Design the adjuster that meters trapped air at the end of an air cylinder's stroke. It works in a stepped hole, with sizes here taken outwards from the edge of its 3 mm seat: 5.25 mm bore to 6 mm, M6 x 0.75 thread to 16 mm, 8 mm bore to 26 mm, then a fixed collar of 5.7 mm bore up to the cap's side face at 30 mm.

Air at up to 27 bar comes through the seat and leaves sideways 3 mm beyond it. The outer bore sees 7.9 bar and is sealed by a 5.5 x 1.5 O-ring, whose drag also keeps the setting. A fitter turns the part with a small screwdriver, from shut to three turns open. It must never come out under pressure or stand proud of the side face. Yearly need: 2,000.

Fine metering calls for a slow taper on a fine thread. The tip grows from 1.8 to 4.2 mm over 7 mm and is 3 mm where it meets the seat. One turn moves it 0.75 mm and opens a ring of about 1.2 mm², and three turns open about 3.2 mm².

It is free-cutting brass, turned and threaded from bar in one chucking, with the slot milled afterwards. Brass runs well in an aluminium thread and doesn't rust.

The 7.85 mm body carries the O-ring in a groove with a 5.5 mm root. In the 8 mm bore that leaves 1.25 mm for a 1.5 mm cord, a squeeze of 17%. The body's back is 23.75 mm from the seat point, so after three turns it meets the collar at 26 mm and can go no further. The 5.5 mm stem then ends at 29.75 mm, still under the side face. Its slot is 1 mm wide and 1.5 mm deep.

The part in CadQuery (millimetres):

```python
"""Cushion needle. z = 0 is where the taper meets its seat."""

import cadquery as cq

NEEDLE_M = 6
TAPER_TIP, TAPER_TOP = (1.8, -3.5), (4.2, 3.5)  # diameter and place from the seat
NEEDLE_THREAD, RELIEF_D = (7, 14), 4.8
NEEDLE_BODY, NEEDLE_BODY_D = (17, 23.75), 7.85
NEEDLE_GROOVE = 2.1
NEEDLE_RING_AT = 20.5
STEM_D, NEEDLE_END = 5.5, 27.5
DRIVER_W, DRIVER_DEPTH = 1, 1.5  # screwdriver slot
EDGE = 0.5  # lead-in chamfers


def turned(*corners):
    """A round piece from its half section, as (diameter, z)."""
    return (
        cq.Workplane("XZ")
        .polyline([(d / 2, z) for d, z in corners])
        .close()
        .revolve(360, (0, 0, 0), (0, 1, 0))
    )


(start, end), (front, back) = NEEDLE_THREAD, NEEDLE_BODY
groove = (NEEDLE_RING_AT - NEEDLE_GROOVE / 2, NEEDLE_RING_AT + NEEDLE_GROOVE / 2)
needle = turned(
    (0, TAPER_TIP[1]), TAPER_TIP, TAPER_TOP, (TAPER_TOP[0], start),
    (NEEDLE_M - 2 * EDGE, start), (NEEDLE_M, start + EDGE), (NEEDLE_M, end),
    (RELIEF_D, end), (RELIEF_D, front),
    (NEEDLE_BODY_D - 2 * EDGE, front), (NEEDLE_BODY_D, front + EDGE),
    (NEEDLE_BODY_D, groove[0]), (STEM_D, groove[0]),
    (STEM_D, groove[1]), (NEEDLE_BODY_D, groove[1]),
    (NEEDLE_BODY_D, back), (STEM_D, back), (STEM_D, NEEDLE_END), (0, NEEDLE_END),
)
slot = cq.Workplane("XY", origin=(0, 0, NEEDLE_END)).box(2 * STEM_D, DRIVER_W, 2 * DRIVER_DEPTH)

result = needle.cut(slot)
```
